- Covers the front and top of a cardboard dragon's head, from the mouth's edge to the back of the skull.
- Datum: the jaw's axis, x to the rear, z up, mm. It is glued to the edges of two side walls, each 4 mm thick.
- Edges in side view: upright at x = -98 from z = -10.5 to 8, then a 15 degree rise to (-30, 26.2), then level to x = 19.
- Width over the walls: 19 mm at the nose, growing evenly to 52 mm at x = -19, then constant.
- Two horns of about 1 g each are glued on the slope at x = -39, 15 mm either side of the middle.
- A child's finger may press on it with 2 N.
- The outside must be smooth. One a year, used indoors.

Nose, snout and skull could be three pieces, but that puts two glue seams where everyone looks. One strip folds over all three, because the walls' edges bend in one direction only.

It is 0.7 mm card, cut flat by laser. The nose is creased to an inside radius of 1.5 mm, and the brow is rolled to 20 mm, since it turns by only 15 degrees.

Between the walls the widest span is 52 - 8 = 44 mm. A 2 N press there gives 2 x 44 / 4 = 22 N mm. If 40 mm of the strip shares it, the section is 40 x 0.7² / 6 = 3.3 mm³ and the stress about 7 MPa, which is modest for card.

The strip's outline follows the outside of the walls, 19 mm wide at the nose and 52 mm over the skull. It therefore covers their whole 4 mm edge, hides the flutes and gives the glue its full width.

CAD program (FreeCAD, mm):

```python
"""Crown. Nose, snout and crown in one strip."""

from math import cos, radians, tan

import FreeCAD as App
import Part
from FreeCAD import Vector

BOARD = 4
PEELED = 0.7
CARTON_H = 85
NECK_W = 60
NECK_IN = NECK_W / 2 - BOARD
NOSE, NOSE_Y, NOSE_TOP, LIP, SNOUT_SLOPE = -98, 9.5, 8, -10.5, 15
TEMPLE, BROW, CROWN_END, HEAD_END = -19, -30, 19, 34
CROWN_Z = NOSE_TOP + (BROW - NOSE) * tan(radians(SNOUT_SLOPE))
CROWN = [(NOSE, LIP), (NOSE, NOSE_TOP, 1.5), (BROW, CROWN_Z, 20), (CROWN_END, CROWN_Z)]
CROWN_OUT = [
    (NOSE - PEELED, LIP),
    (NOSE - PEELED, NOSE_TOP + PEELED * tan(radians(90 - SNOUT_SLOPE) / 2), 1.5 + PEELED),
    (BROW - PEELED * tan(radians(SNOUT_SLOPE) / 2), CROWN_Z + PEELED, 20 + PEELED),
    (CROWN_END, CROWN_Z + PEELED),
]
HEAD_PLAN = [(NOSE, -NOSE_Y), (TEMPLE, -NECK_IN, 30), (HEAD_END, -NECK_IN)]


def course(corners):
    """Lines and arcs through the corners, in order."""
    points, spans = [Vector(*c[:2]) for c in corners], []
    for k, (corner, p) in enumerate(zip(corners, points)):
        if len(corner) < 3:
            spans.append((p, None, p))
            continue
        a = (p - points[k - 1]).normalize()
        b = (points[(k + 1) % len(points)] - p).normalize()
        half = a.getAngle(b) / 2
        run, rise = corner[2] * tan(half), corner[2] * (1 / cos(half) - 1)
        spans.append((p - a * run, p + (b - a).normalize() * rise, p + b * run))
    edges = []
    for k, (start, middle, end) in enumerate(spans):
        if middle is not None:
            edges.append(Part.Arc(start, middle, end).toShape())
        edges.append(Part.LineSegment(end, spans[(k + 1) % len(spans)][0]).toShape())
    return edges


def shape(corners):
    """The face inside an outline, looking up."""
    return Part.Face(Part.Wire(course(corners)))


def both_sides(half):
    return [*half, *[(c[0], -c[1], *c[2:]) for c in reversed(half)]]


section = shape([*CROWN, *reversed(CROWN_OUT)])
section.Placement = App.Placement(Vector(0, NECK_W, 0), App.Rotation(Vector(1, 0, 0), 90))
strip = section.extrude(Vector(0, -2 * NECK_W, 0))

plan = shape(both_sides([(NOSE - BOARD, -NOSE_Y), *HEAD_PLAN]))
head = plan.translated(Vector(0, 0, -CARTON_H)).extrude(Vector(0, 0, 2 * CARTON_H))

result = strip.common(head).removeSplitter()
Part.show(result)
```
